A 2.8 kg laboratory mixer stands on four of these. They must stop it from sliding while it shakes.

- Mates with the flat underside of a steel plate, 11.5 mm above the bench, at an M4 tapped hole.
- The housing's side is at least 18 mm from the hole's centre; the foot stays inside it.
- A case screw's head, 8 mm wide, stands out under the same plate, its centre 19.2 mm from the hole's. That leaves the foot a radius of 15.2 mm on that side.
- Carries up to 26 N downward, with a sideways force that turns at up to 4,200 rpm.
- Must not work loose, and no metal may touch the bench.
- Meets water and 70% ethanol.
- 12,000 a year.

Grip and damping call for rubber. NBR is compression moulded, with one mould half forming taper, recess and slots together.

A screw pulled down on bare rubber would loosen as the rubber creeps. The web is therefore 4.5 mm thick with a 6.8 mm hole, made for a 7 mm steel sleeve only 4 mm long. The M4 screw and a washer tighten on the sleeve, and the web is squeezed by 0.5 mm.

The recess below is 13 mm wide at the web and 14 mm at the mouth. It takes a 12 mm washer and keeps the screw's head more than 3 mm off the bench.

Outside, the foot tapers from 28.5 mm at the plate to about 24 mm at the bench, so it leaves the mould easily. Two crossing slots, 3 and 8 mm wide, are 2.7 mm deep.

The part in build123d (millimetres):

```python
"""Foot."""

from build123d import *

CUT = Mode.SUBTRACT
BOTTOM = 11.5
FOOT_D = 28.5
FOOT_WEB = 4.5
SLEEVE_D = 7


def turn(*points, mode=Mode.ADD):
    """Revolves a half section of (radius, z) points about Z."""
    add(Solid.revolve(Face(Wire.make_polygon([(r, 0, z) for r, z in points])), 360, Axis.Z), mode=mode)


def bar(w, d, z0, z1, at=(0, 0), mode=Mode.ADD):
    add(Solid.make_box(w, d, z1 - z0, Plane((at[0] - w / 2, at[1] - d / 2, z0))), mode=mode)


with BuildPart() as part:
    r, web = FOOT_D / 2, BOTTOM - FOOT_WEB
    turn((7, 0), (r - 2.3, 0), (r - 1.3, 3), (r, 9), (r, BOTTOM), (SLEEVE_D / 2 - 0.1, BOTTOM), (SLEEVE_D / 2 - 0.1, web), (6.5, web))
    bar(3, FOOT_D, 0, 2.7, mode=CUT)
    bar(FOOT_D, 8, 0, 2.7, mode=CUT)

result = part.part
```
